Background: this is the base of a delivery robot's welded chassis, 300 a year. Datum: the robot's centre, x lengthwise with the front negative, y across.

- Underside 59 mm above the floor; the shell leaves 863 x 584 mm.
- Castors at (±352, ±212); their wheels sweep a radius of 70 mm.
- A swinging drive module comes up from below on each side: x -83 to 137, y 96 to 262; 56 mm hub boss to y 275; 30 mm pivot tube at x 205, y 138 to 232; 12 mm beam at y 212, to x 315, with a 32 mm spring seat on it at x 135.
- Ten upright shell brackets, 3 mm thick, need locating: at both ends (y ±138), and at the sides (x ±237 and 0).
- Battery, 120 x 440 mm, at x -161.
- Two electronics trays at x -317 and 285, on M4 screws 164 x 230 apart, need air from below.
- M10 cap screws at (±253, ±212) are driven from below, before the drive modules go in.
- Other units: M4 at (-161 ± 8, ±243), (50, ±24), (105, ±54); M5 from below at (-422, ±35), (409, ±60).

Almost everything here is an opening or a hole in one plane, so I laser cut the plate from 3 mm S235, which welds to the rest of the chassis. It measures 861 x 582 mm.

The castors get wells of 76 mm radius, 6 mm clear of their wheels, and the corners beyond them are cut away. One stepped well on each side follows the drive module: 92 mm either way along the tyre, out to y = 266, and to 278 only at the hub's boss. That keeps a 25 mm strip of floor outside the wheel, narrowing to about 11 mm at the middle bracket's notch. It is the plate's weakest place and relies on that bracket for support.

Shallow notches in the edge locate the ten brackets for welding. Five 170 x 10 mm slots let air in under each tray. Three windows lighten the floor below the battery, which rests on the metal round them. Two 18 mm holes pass the front M10 screws' 16 mm heads; the rear pair goes up through the drive modules' wells, which are 28 mm wide there. The trays' M4 threads are tapped straight into the plate.

The part in build123d (millimetres):

```python
"""Floor plate."""

import math
from build123d import *

BASE_L = 871
BASE_W = 592
SKIRT_Z = 56
CREASE_Z = 192
SKIRT_DRAFT = 1  # the skirt leans in, to leave the forming tool
SHOULDER_LEAN = 33
SHELL_T = 3.6
END_SCREW_Y = 138
SIDE_SCREW_X = 237
BRACKET_T = 3
BRACKET_W = 26
TWIN_BRACKET_W = 40
TAB_PLAY = 0.2
DOCK_X = -429
DOCK_T = 14
DOCK_SCREW_Y = 35
PANEL_X = 425
PANEL_SCREW = (16, 60)
FLOOR_Z, FLOOR_T, FLOOR_IN = 59, 3, 5
FLOOR_TOP = FLOOR_Z + FLOOR_T
RAIL_Y = 212
RAIL_W = 40
FRONT_X = -223
MIDDLE_X = -99
SPLASH_Y = 132
WHEEL_WELL, NOSE_WELL, ARM_WELL, PIVOT_WELL_W, BEAM_WELL_YS, CASTOR_WELL_R = (92, 266), (35, 278), (140, 84), 36, (194, 222), 76
ACCESS_D = 18
CASTOR_X = 352
PIVOT_X = 205
EYE_T = 6
EYE_YS = (SPLASH_Y + EYE_T, RAIL_Y + RAIL_W / 2)  # the faces between which the rocker turns
BATTERY_L = 440
BATTERY_X = (FRONT_X + MIDDLE_X) / 2
STRAP_SCREW = (8, 23)
TRAY_XS = (-317, 285)
TRAY_PITCH = (164, 230)
IMU_AT = (50, 0)
IMU_PITCH = (0, 48)
MONITOR_AT = (105, 0)
MONITOR_PITCH = (0, 108)
POST_X = 253
CLEAR = {2.5: 2.9, 3: 3.4, 4: 4.5, 5: 5.5, 8: 9, 10: 11}
SIDES = (-1, 1)
CORNERS = [(a, b) for a in SIDES for b in SIDES]


def tan(angle):
    return math.tan(math.radians(angle))


def grid(pitch, middle=(0, 0)):
    """The corners of a screw pattern; a pitch of 0 gives a pair."""
    return sorted({(middle[0] + a * pitch[0] / 2, middle[1] + b * pitch[1] / 2) for a, b in CORNERS})


def inset(z):
    """How far the shell's outside lies in from the skirt's edge at that height."""
    return (min(z, CREASE_Z) - SKIRT_Z) * tan(SKIRT_DRAFT) + max(z - CREASE_Z, 0) * tan(SHOULDER_LEAN)


STATIONS = [Location((a * BASE_L / 2, b * END_SCREW_Y, 0), (0, 0, 90 + 90 * a)) for a, b in CORNERS]
STATIONS += [Location((a * SIDE_SCREW_X, b * BASE_W / 2, 0), (0, 0, -90 * b)) for a, b in CORNERS]
TWIN_STATIONS = [Location((0, b * BASE_W / 2, 0), (0, 0, -90 * b)) for b in SIDES]
POSTS = grid((2 * POST_X, 2 * RAIL_Y))
STRAP_SCREWS = [(BATTERY_X + a * STRAP_SCREW[0], b * (BATTERY_L / 2 + STRAP_SCREW[1])) for b in SIDES for a in SIDES]
TRAY_SCREWS = [spot for x in TRAY_XS for spot in grid(TRAY_PITCH, (x, 0))]
FLOOR_UNIT_SCREWS = grid(IMU_PITCH, IMU_AT) + grid(MONITOR_PITCH, MONITOR_AT)
DOCK_SCREWS = [(DOCK_X + DOCK_T / 2, b * DOCK_SCREW_Y) for b in SIDES]
PANEL_SCREWS = [(PANEL_X - PANEL_SCREW[0], b * PANEL_SCREW[1]) for b in SIDES]

(wheel_x, wheel_y), (nose_x, nose_y), (arm_x, arm_y), (inner, outer) = WHEEL_WELL, NOSE_WELL, ARM_WELL, EYE_YS
(front, rear), (near, far) = (PIVOT_X + a * PIVOT_WELL_W / 2 for a in SIDES), BEAM_WELL_YS
well = [(-wheel_x, arm_y), (arm_x, arm_y), (arm_x, near), (front, near), (front, inner), (rear, inner), (rear, near), (CASTOR_X, near), (CASTOR_X, far), (rear, far),
        (rear, outer), (wheel_x, outer), (wheel_x, wheel_y), (nose_x, wheel_y), (nose_x, nose_y), (-nose_x, nose_y), (-nose_x, wheel_y), (-wheel_x, wheel_y)]
tab = inset(FLOOR_TOP) + SHELL_T + BRACKET_T + TAB_PLAY / 4
with BuildPart() as floor:
    with BuildSketch() as plan:
        Rectangle(BASE_L - 2 * FLOOR_IN, BASE_W - 2 * FLOOR_IN)
        with GridLocations(2 * CASTOR_X, 2 * RAIL_Y, 2, 2):
            Circle(CASTOR_WELL_R, mode=Mode.SUBTRACT)
        with GridLocations(2 * CASTOR_X + 100, 2 * RAIL_Y + 100, 2, 2):  # the corners beyond the castors
            Rectangle(100, 212, mode=Mode.SUBTRACT)
            Rectangle(212, 100, mode=Mode.SUBTRACT)
        for b in SIDES:  # rocker and wheel come up through this well
            Polygon(*[(x, b * y) for x, y in well[::b]], align=None, mode=Mode.SUBTRACT)
        fillet(plan.vertices(), 4)
        for stations, width in ((STATIONS, BRACKET_W), (TWIN_STATIONS, TWIN_BRACKET_W)):  # notches locate the shell's brackets
            with Locations(*stations):
                Rectangle(2 * tab, width + TAB_PLAY, mode=Mode.SUBTRACT)
        with Locations(*[(x, 0) for x in TRAY_XS]), GridLocations(24, 0, 5, 1):  # air comes in under the trays
            SlotOverall(170, 10, rotation=90, mode=Mode.SUBTRACT)
        with Locations((BATTERY_X, 0)), GridLocations(0, 140, 1, 3):
            RectangleRounded(80, 115, 12, mode=Mode.SUBTRACT)
        with Locations(*POSTS[:2]):
            Circle(ACCESS_D / 2, mode=Mode.SUBTRACT)
        with Locations(*DOCK_SCREWS, *PANEL_SCREWS):
            Circle(CLEAR[5] / 2, mode=Mode.SUBTRACT)
        with Locations(*STRAP_SCREWS, *TRAY_SCREWS, *FLOOR_UNIT_SCREWS):
            Circle(4 / 2, mode=Mode.SUBTRACT)
    extrude(amount=FLOOR_T)

result = floor.part
```
